This gear turns a toy's drive through a right angle and passes it on to the next wheel. Heights are from its back face, in mm.

- It turns on a fixed steel shaft, 1.5 across. A boss supports its back.
- Input: a pinion with 7 teeth of module 0.4, 3.84 across the tips. Its axis crosses the shaft square at height 3.35, and its teeth lie 5.8 to 8.8 from the shaft. The reduction is 30:7.
- Output: a 32-tooth wheel of module 0.45, profile shift −0.7, on a parallel shaft 8.775 away, between heights 4.0 and 5.2. The reduction is 32:7.
- Another gear turns on the same shaft from height 5.9, at a different speed.
- 1,870 rpm, about 0.08 mN m, no lubricant.
- Yearly quantity: 100,000.

Both ratios are given, so the work lies in fitting a 30-tooth crown and a 7-tooth pinion into one moulding 5.75 mm high. Acetal suits dry running on steel.

The crown stands on a disc 1.2 mm thick. Its teeth are 0.95 mm high and run from 5.8 to about 6.7 mm from the axis, where the input pinion begins. That leaves 0.23 mm under the pinion's tips.

The output pinion is shifted by +0.7 to match its wheel, which also prevents undercut at seven teeth. It reaches 5.45 mm, beyond the wheel's far face. Above it a smooth nose, 2.2 mm across and 0.3 mm high, meets the next gear, so the ends of the teeth never rub on it.

The bore is 1.6 mm. The gate sits in a well 0.3 mm deep in the back, so its stub can't touch the boss.

CAD program (CadQuery, mm):

```python
"""Face gear."""

import math
import cadquery as cq


def polar(length, angle):
    return length * math.cos(math.radians(angle)), length * math.sin(math.radians(angle))


DRAFT = 1.0
LEAD_IN = 0.3
SLOPE = math.tan(math.radians(DRAFT))
SIDE_PLAY = 0.15
GEAR_PLAY = 0.1
MODULE = 0.45
PRESSURE_ANGLE = 20
BACKLASH = 0.08
TIP_ROOM = 0.25
PINION_FLARE = -0.15
PINION_TEETH = 7
FACE_TEETH = 30
SHIFT, PINION_TIP, WHEEL_TIP = 0.7, 1.4, 0.7  # in modules
PINION_FORM = (MODULE, SHIFT, PINION_TIP, WHEEL_TIP + TIP_ROOM, PINION_FLARE)
WHEEL_T, PINION_T, NOSE_D, NOSE_H, STACK_Z = 1.2, 2.15, 2.2, 0.3, -0.35
MEDIUM_H = WHEEL_T + PINION_T + NOSE_H
STACK_STEP = (MEDIUM_H + SIDE_PLAY) / 2
FACE_DROP, FACE_T = 3.35, 1.2
CROWN = ((5.8, 0.8, 0.3), (6.7, 1.1, 0.25))  # radius, tooth width at root and at tip
CROWN_H = 0.95
WELL_D = 1.5
WELL_DEPTH = 0.3
WELL_AT = 4.0
MEDIUM_D = 1.5
MOTOR_Z = -1.0
FACE_Z = MOTOR_Z - FACE_DROP


def boss(at, d, root, tip):
    """A round boss along Z, d across at its tip, drafted toward its root."""
    return (
        cq.Workplane("XZ")
        .polyline([(0, tip), (d / 2, tip), (d / 2 + abs(root - tip) * SLOPE, root), (0, root)])
        .close()
        .revolve(360, (0, 0, 0), (0, 1, 0))
        .translate((*at, 0))
    )


def bore(at, d, mouth, floor):
    """The room of a straight hole along Z with a lead-in at its mouth."""
    return (
        cq.Workplane("XZ")
        .polyline([
            (0, mouth),
            (d / 2 + LEAD_IN / 2, mouth),
            (d / 2, mouth + math.copysign(LEAD_IN, floor - mouth)),
            (d / 2, floor),
            (0, floor),
        ])
        .close()
        .revolve(360, (0, 0, 0), (0, 1, 0))
        .translate((*at, 0))
    )


def teeth(count, module, shift, addendum, dedendum, flare):
    """An involute outline with a tooth on +X; under the base circle a wheel's teeth widen, and a pinion's are relieved for the wheel's long tips."""
    pitch, slope = module * count / 2, math.radians(PRESSURE_ANGLE)
    base, root, tip = pitch * math.cos(slope), pitch - module * dedendum, pitch + module * addendum
    thickness = module * (math.pi / 2 + 2 * shift * math.tan(slope)) - BACKLASH / 2

    def half_angle(radius):
        roll = math.acos(min(1, base / radius))
        return math.degrees(thickness / 2 / pitch + math.tan(slope) - slope - math.tan(roll) + roll)

    start = max(base, root)
    radii = [start + (tip - start) * (k / 4) ** 1.5 for k in range(5)]
    foot = half_angle(root) - math.degrees(flare * (root - start) / root)
    outline = cq.Workplane("XY").moveTo(*polar(root, -foot))
    for k in range(count):
        turn = 360 * k / count
        if root < base:
            outline = outline.lineTo(*polar(base, turn - half_angle(base)))
        outline = (
            outline
            .spline([polar(r, turn - half_angle(r)) for r in radii[1:]], includeCurrent=True)
            .threePointArc(polar(tip, turn), polar(tip, turn + half_angle(tip)))
            .spline([polar(r, turn + half_angle(r)) for r in radii[-2::-1]], includeCurrent=True)
        )
        if root < base:
            outline = outline.lineTo(*polar(root, turn + foot))
        outline = outline.threePointArc(
            polar(root, turn + 180 / count), polar(root, turn + 360 / count - foot)
        )
    return outline.close()


def gate_well(reach):
    """A dimple in a gear's back, in which the gate's stub stands below the face."""
    return boss((reach, 0), WELL_D - 0.1, 0, WELL_DEPTH)


height = STACK_Z + STACK_STEP - SIDE_PLAY - FACE_Z
tooth = cq.Workplane("YZ")
for radius, foot, crest in CROWN:
    tooth = (
        tooth.copyWorkplane(cq.Workplane("YZ", origin=(radius, 0, 0)))
        .polyline([
            (-foot / 2, FACE_T),
            (foot / 2, FACE_T),
            (crest / 2, FACE_T + CROWN_H),
            (-crest / 2, FACE_T + CROWN_H),
        ])
        .close()
    )
tooth = tooth.loft(ruled=True)
crown = (
    cq.Workplane("XY")
    .polarArray(0, 0, 360, FACE_TEETH)
    .eachpoint(lambda loc: tooth.val().moved(loc))
)

gear = (
    cq.Workplane("XY")
    .circle(CROWN[1][0] + 0.05)
    .extrude(FACE_T)
    .union(crown)
    .union(teeth(PINION_TEETH, *PINION_FORM).extrude(height - NOSE_H))
    .union(boss((0, 0), NOSE_D, height - NOSE_H, height))  # a smooth nose keeps the teeth's ends off the next gear
    .cut(bore((0, 0), MEDIUM_D + GEAR_PLAY, 0, height))
    .cut(gate_well(WELL_AT))
)

result = gear
```
